- Gives the seals of a turning drum a running surface on its fixed shaft. One at each end.
- Datum: the drum's end plane, z = 0, outward positive.
- Shaft: 29.98 mm across. The drum bearing's outer face is at z = 1; at the cable end it may move 0.5 mm outward. The bracket starts at z = 27.
- Two lip seals for a 35 mm shaft, with their main lips at z = 4 and 11. They are already in the hub when the sleeve goes in from outside.
- A V-ring for a 35 mm shaft sits on the sleeve from z = 18 to 24, where the hub ends.
- The drum turns at 46 rpm. Oil inside, wash water and grit outside.
- A workshop must be able to draw the sleeve off.
- Quantity: 1,200 a year.

Lips and grit wear a groove into soft steel, so the running surface must be hard and still stand water. Stainless steel 420 can be hardened; the sleeve is turned, hardened and ground to 35 mm.

The bore is 29.955 mm, a press fit of 0.025 mm on the shaft, which also keeps oil from creeping under it. The wall is 2.5 mm.

There are 26 mm between bearing and bracket. The sleeve is 25.5 mm long, so at the cable end it can sit flush with the bracket's plane and leave the bearing its 0.5 mm.

It enters through seals that are already fitted, so its inner end tapers from 33.2 to 35 mm over 2 mm. The taper ends before the first lip at z = 4 in either position.

For removal there is a groove 1.3 mm wide and 1 mm deep, 23 mm from the inner end. It lies just outside the hub, where a puller can grip.

The model, in CadQuery:

```python
"""Race sleeve. Here z = 0 is its inner end, which sits at z = 1 from the drum's end plane, or at 1.5 at the cable end."""

import cadquery as cq

PRESS = 0.025
DRUM_JOURNAL_PLAY = 0.02
LIP_SEAL = (35, 52, 7)
HUB_L = 24
HUB_HOLE = 36
BEARING_Z = 1
SHAFT_D = 30
SLEEVE_L, PULLER_GROOVE = 25.5, (33, 1.3)  # at the cable end the sleeve is flush with the bracket's plane, and so 0.5 off the bearing

SHAFT_JOURNAL = SHAFT_D - DRUM_JOURNAL_PLAY
SLEEVE_BORE, PULLER_Z = SHAFT_JOURNAL - PRESS, HUB_L - BEARING_Z

# Half section (radius, z), listed up the outside and down the bore
SLEEVE = [
    (SLEEVE_BORE / 2, 0),
    ((LIP_SEAL[0] - 1.8) / 2, 0),
    (LIP_SEAL[0] / 2, 2),
    (LIP_SEAL[0] / 2, SLEEVE_L),
    (SLEEVE_BORE / 2, SLEEVE_L),
]

groove = (
    cq.Workplane("XY", origin=(0, 0, PULLER_Z))
    .circle(HUB_HOLE / 2)
    .circle(PULLER_GROOVE[0] / 2)
    .extrude(PULLER_GROOVE[1])
)

sleeve = (
    cq.Workplane("XZ")
    .polyline(SLEEVE)
    .close()
    .revolve(360, (0, 0), (0, 1))
    .faces(">Z")
    .edges()
    .chamfer(0.3)
    .faces("<Z")
    .edges(cq.selectors.RadiusNthSelector(0))
    .chamfer(0.3)
    .cut(groove)
)

result = sleeve
```
